An upright oil filter hangs beside the oil separator of our compressor package. We need the bracket that carries it.

The separator is a horizontal cylinder of 762 mm; its axis is the datum. The filter's can is 203.2 mm outside. Its axis stands 620 mm to the left, and the can reaches from 92 mm below the datum to 480 mm above it. Both are of weldable steel.

Full of oil, the filter weighs about 75 kg. At each change of element, the M16 bolts of its lid are tightened to about 200 N m, which tries to twist the can about its own axis. Don't count on the pipes for support. The place is indoors, and 60 packages are built a year.

One upright plate, in line with the can's axis and square to the separator's, bridges the gap. It is laser-cut from 12 mm S235, with one edge following the separator's 381 mm radius and the other straight, to lie along the can. The curve sets the plate's distance from the separator's axis, but it fits anywhere round and along the cylinder. So the welder marks the can's place along the separator and sets the straight edge plumb, which also brings the plate to its height.

The plate spans from 105 to 285 mm above the separator's axis. That puts it at half the can's height, and on the upper flank of the separator, where it also rests on the curve.

Weight hardly loads it: 736 N × 254 mm / (12 × 180² / 6 mm³) is 3 MPa. The lid bolts decide the thickness, because they bend the plate across its thin side: 200 N m / (180 × 12² / 6 mm³) is 46 MPa. At 6 mm that would be 185 MPa, too near the steel's yield of 235.

The model, in CadQuery:

```python
"""Filter bracket. Heights (z) count from the floor; the separator's axis lies at 1195."""

import cadquery as cq

VESSEL = cq.Vector(0, 0, 1195)
VESSEL_R = 381
LEG_T = 12
FILTER = cq.Vector(-620, 1930, 0)
FILTER_CAN_D = 203.2


def cradle(points, centre, r, thickness):
    """An upright plate that is cut to fit round a shell."""
    shell = cq.Workplane("XZ").center(*centre).circle(r).extrude(-thickness)
    return cq.Workplane("XZ").polyline(points).close().extrude(-thickness).cut(shell)


x = FILTER.x + FILTER_CAN_D / 2

result = cradle([(x, 1300), (-330, 1300), (-240, 1480), (x, 1480)], (0, VESSEL.z), VESSEL_R, LEG_T)
```
